A tilting camera head of about 0.5 kg hangs between the two arms of a yoke; a motor drives it at one side, and this part is the free pivot at the other. From the arm's outer face inward, the arm is 4 mm thick with a 14 mm hole, then comes a 2.5 mm gap, then the head's plastic wall with a 14 mm bore 6 mm deep. Three M3 threads lie round the hole in the arm on a 22 mm circle. The head tilts through 155 degrees at 30 degrees a second, outdoors and often wet, and the pivot must come out sideways to free the head. Forty robots a year need one each.

Half the head's weight is only about 2.5 N, so wear and corrosion matter here and strength doesn't. Acetal runs on the plastic bore without oil and doesn't rust. It is turned from bar.

The journal is 13.7 mm in diameter. That gives 0.3 mm of play in the 14 mm bore, enough for a yoke arm that isn't folded quite square. It is 12.5 mm long: 4 through the arm, 2.5 across the gap and the full 6 in the head. A 0.6 mm chamfer leads it in.

A flange of 30 mm diameter and 4 mm thickness lies against the arm's outer face. Three 3.4 mm holes on the 22 mm circle take its screws. Undo them and the pivot pulls straight out.

CAD program (OpenSCAD, mm):

```openscad
// Trunnion.

$fn = 96;

CLEAR_3 = 3.4;
HEAD_HUB_PCD = 22;
HEAD_GAP = 2.5;
YOKE_T = 4;

nose = -YOKE_T - HEAD_GAP - 6;
nose_d = 13.7;
nose_chamfer = 0.6;
flange_d = 30;
flange_t = 4;
flange_chamfer = 0.5;
eps = 0.01;

// Points on a bolt circle.
module circle_of(pcd, count, start = 0) {
    for (k = [0 : count - 1])
        rotate([0, 0, start + 360 * k / count])
            translate([pcd / 2, 0, 0])
                children();
}

module body() {
    rotate_extrude()
        polygon([
            [0, nose],
            [nose_d / 2 - nose_chamfer, nose],
            [nose_d / 2, nose + nose_chamfer],
            [nose_d / 2, 0],
            [flange_d / 2 - flange_chamfer, 0],
            [flange_d / 2, flange_chamfer],
            [flange_d / 2, flange_t - flange_chamfer],
            [flange_d / 2 - flange_chamfer, flange_t],
            [0, flange_t]
        ]);
}

difference() {
    body();
    circle_of(HEAD_HUB_PCD, 3, 60)
        translate([0, 0, -eps])
            cylinder(d = CLEAR_3, h = flange_t + 2 * eps);
}
```
